Design the panel through which a welding robot gets power and signals.

It closes a cable opening of 80 × 150 mm in a cast face that slopes at 45°. Measured from the opening's centre:
- M5 threads in the casting at x = ±49, y = −84, 0, +84 mm; the panel rests there on spacers 2 mm high, with a soft seal between
- flat face available: 130 × 220 mm

It carries two flange receptacles, put in from outside:
- motor: body 52.4 mm, flange 63.5 mm square, M4 screws on a 49.2 mm square
- control: body 41.3 mm, flange 50.8 mm square, M3 screws on a 39.7 mm square

Both bodies must pass the opening. Plugs are screwed on by hand. The panel needs its own M5 earth point. No loose nuts behind the receptacles, as nobody can reach them. Spatter and dust outside. 300 a year.

Two heavy connectors, threads in the panel itself and an earth point call for steel. I use DC01 sheet, 4 mm thick, laser-cut, tapped, tumbled and painted. Four millimetres gives the M4 screws nearly six turns of thread and the M5 earth screw five, so the receptacles need no nuts.

The outline is 116 × 190 mm with R8 corners, which takes in the six screws and stays on the flat face. Their holes are 5.5 mm.

The receptacles stand side by side on the centre line, at y = +20 and −48 mm. Their holes are 53.1 and 42 mm, 0.7 mm over the bodies. The flanges clear each other by about 11 mm, a web of 20 mm remains between the holes, and both bodies fall inside the 150 mm opening. The earth thread sits at y = +62 mm, beyond the larger flange and still over the opening, so a ring terminal fits behind it. Paint would insulate that terminal, so the earth thread and a circle of 12 mm round it on the back are masked before painting, as are the eight threads for the receptacles.

The model, in CadQuery:

```python
"""Connector panel."""

import cadquery as cq


def grid(xs, ys):
    return [(x, y) for x in xs for y in ys]


CLEARANCE = {5: 5.5}
PANEL = (116, 190, 4)
PANEL_SCREWS = grid((-49, 49), (-84, 0, 84))
PANEL_SOCKETS, PANEL_EARTH = ((0, 20), (0, -48)), [(0, 62)]  # motor cable, control cable
# flange receptacles MS3102 to MIL-DTL-5015: barrel, square of the holes, the screws' size
MOTOR_SOCKET = (52.4, 49.2, 4)
CONTROL_SOCKET = (41.3, 39.7, 3)
RECEPTACLES = (MOTOR_SOCKET, CONTROL_SOCKET)
SOCKET_PLAY = 0.7


def socket_screws(square, x=0, y=0):
    half = square / 2
    return grid((x - half, x + half), (y - half, y + half))


panel = (
    cq.Workplane("XY")
    .box(*PANEL, centered=(True, True, False))
    .edges("|Z")
    .fillet(8)
    .faces(">Z")
    .workplane(origin=(0, 0, 0))
    .pushPoints(PANEL_SCREWS)
    .hole(CLEARANCE[5])
    .pushPoints(PANEL_EARTH)
    .hole(5)
)

for (barrel, square, size), at in zip(RECEPTACLES, PANEL_SOCKETS):
    panel = (
        panel.pushPoints([at])
        .hole(barrel + SOCKET_PLAY)
        .pushPoints(socket_screws(square, *at))
        .hole(size)
    )

result = panel
```
